Design a wrench for 7, 8, 10 and 14 mm nuts that folds over the outside of a tool handle. It is for light work; tell me what it will bear.

Datum: pivot axis, wrench open along +x, its back toward +y, z = 0 in the handle's middle. It straddles the handle on a 4.95 mm barrel. On each side, from z = 6.13 to 8.12, there is room for your eye and one M5 wave washer (DIN 137 A), which should hold the wrench at any angle. A cover's lip, 6.8 to 8 mm from the axis, comes down to z = 7.75. The cover's flange ends at x = -0.3, from y = 6.8 to 8, and should stop the open wrench 6° past +x, toward +y.

Folded, it has turned about half a turn. In its own axes, blades then lie inside it up to z = 8.42. Past x = 7 the covers, from z = 8.88 to 10.09, reach up to y = 2.9. The handle's back stays below y = 9 and falls from 7.9 at x = 28 to 7.0 at x = 50. A thumb pad up to 11.7 mm wide rises to y = 9.8 at x = 16 to 25, and 2.8 mm rivet heads stand 1 mm above the back at x = 43 and 53.

50,000 a year, used outdoors.

A solid wrench would not fit round the handle, so I press a channel from 1.21 mm 420 stainless sheet, then trim, pierce and harden it to 48 HRC.

The eyes reach z = 7.35. That leaves 0.4 mm under the cover's lip and 0.77 mm for each wave washer, which gives the friction. A shoulder on each eye meets the end of the cover's flange and stops the open wrench. Past the lip the cheeks step out to z = 10.1, so their inner faces clear the folded blades by 0.47 mm.

The back lies at y = 10.3, with its inner face at 9.1. The thumb pad stands higher than that, so I put the 10 and 14 mm openings there, at x = 16.3 and 23.2, and the pad rises into them. The tip slopes 6° to follow the handle's back. Its 8 and 7 mm openings, at 38.9 and 42.7, also clear the first rivet head. Each pair overlaps to save length. All have 0.15 mm of clearance.

I estimate 6 Nm on the large openings, 5 on the 8 mm and 2 on the 7 mm, to be tested.

CAD program (CadQuery, mm):

```python
"""Wrench."""

from math import atan2, cos, radians, tan
import cadquery as cq

SHEET = 1.21
SHORT_T = 1.9
WASHER_T = 0.3
STACK, SIDE_PLAY = 2 * SHORT_T + 2.5 * WASHER_T, 0.15  # half the stack of tools and washers inside the handle, and its side play
INNER = STACK + SIDE_PLAY / 2
WALL = INNER + SHEET
BLADE = WALL + WASHER_T
LOOSE_BORE = 5.1
WRENCH_Y, WRENCH_HALF, WRENCH_JOG, WRENCH_KNEE, WRENCH_SLOPE = 10.3, 10.1, (7.5, 13.5), 31.5, 6
WRENCH_SIDE = [(-6, -6, 5.9), (6, -6, 5.9), (6, 2, 2), (8, 4.4, 3), (30.8, 5, 1.6), (30.8, 12), (7, 12), (7, 7.8, 0.6), (0.5, 7.8, 0.5), (0.5, 6, 0.3), (-6, 6, 5.9)]
WRENCH_TIP = [(29, -7.6), (31.5, -7.6, 3), (49.5, -5.3, 4.5), (49.5, 5.3, 4.5), (31.5, 7.6, 3), (29, 7.6)]
HEXAGONS, HEX_PLAY = {10: 16.3, 14: 23.2, 8: 38.9, 7: 42.7}, 0.15  # across flats, ISO 272, and place
WRENCH_HOLES, WRENCH_HOLE_D = (32.9, 4.8), 2.5


def rounded(corners):
    """A face through the corners, with their radii."""
    points = [c[:2] for c in corners]
    face = cq.Sketch().polygon(points + points[:1])
    for x, y, radius in (c for c in corners if len(c) == 3):
        face = face.vertices(cq.selectors.NearestToPointSelector((x, y, 0))).fillet(radius).reset()
    return face


def wrench_form(inside):
    """The room within the wrench's outer face, or within its inner one."""
    narrow, wide, top = BLADE + SHEET - inside, WRENCH_HALF - inside, WRENCH_Y - inside
    knee = WRENCH_KNEE - inside * tan(radians(WRENCH_SLOPE / 2))
    shift = inside * tan(atan2(WRENCH_HALF - BLADE - SHEET, WRENCH_JOG[1] - WRENCH_JOG[0]) / 2)
    jog = [(WRENCH_JOG[0] + shift, narrow, 3.5 + inside), (WRENCH_JOG[1] + shift, wide, 5 - inside)]
    outline = rounded([(-10, -narrow), *[(x, -z, r) for x, z, r in jog], (knee, -wide), (knee, wide), *jog[::-1], (-10, narrow)])
    form = (
        cq.Workplane("XZ", origin=(0, top, 0))
        .placeSketch(outline)
        .extrude(top + 10)
        .edges(">Y")
        .filter(lambda e: abs(e.Center().z) > 1)
        .fillet(2 * SHEET - inside)
    )
    slope = (
        cq.Workplane("XY")
        .polyline([(knee, -10), (knee + 22, -10), (knee + 22, top - 22 * tan(radians(WRENCH_SLOPE))), (knee, top)])
        .close()
        .extrude(wide, both=True)
    )
    return form.union(slope)


side = cq.Workplane("XY").placeSketch(rounded(WRENCH_SIDE)).extrude(WRENCH_HALF + 1, both=True)
tip = cq.Workplane("XZ", origin=(0, 12, 0)).placeSketch(rounded(WRENCH_TIP)).extrude(7)

wrench = (
    wrench_form(0)
    .cut(wrench_form(SHEET))
    .intersect(side.union(tip))
    .cut(cq.Workplane("XY").circle(LOOSE_BORE / 2).extrude(WRENCH_HALF + 1, both=True))
)

above = cq.Workplane("XZ", origin=(0, 12, 0))
for size, x in HEXAGONS.items():
    wrench = wrench.cut(above.center(x, 0).polygon(6, (size + HEX_PLAY) / cos(radians(30))).extrude(7))
wrench = wrench.cut(
    above.pushPoints([WRENCH_HOLES, (WRENCH_HOLES[0], -WRENCH_HOLES[1])]).circle(WRENCH_HOLE_D / 2).extrude(7)
)

result = wrench
```
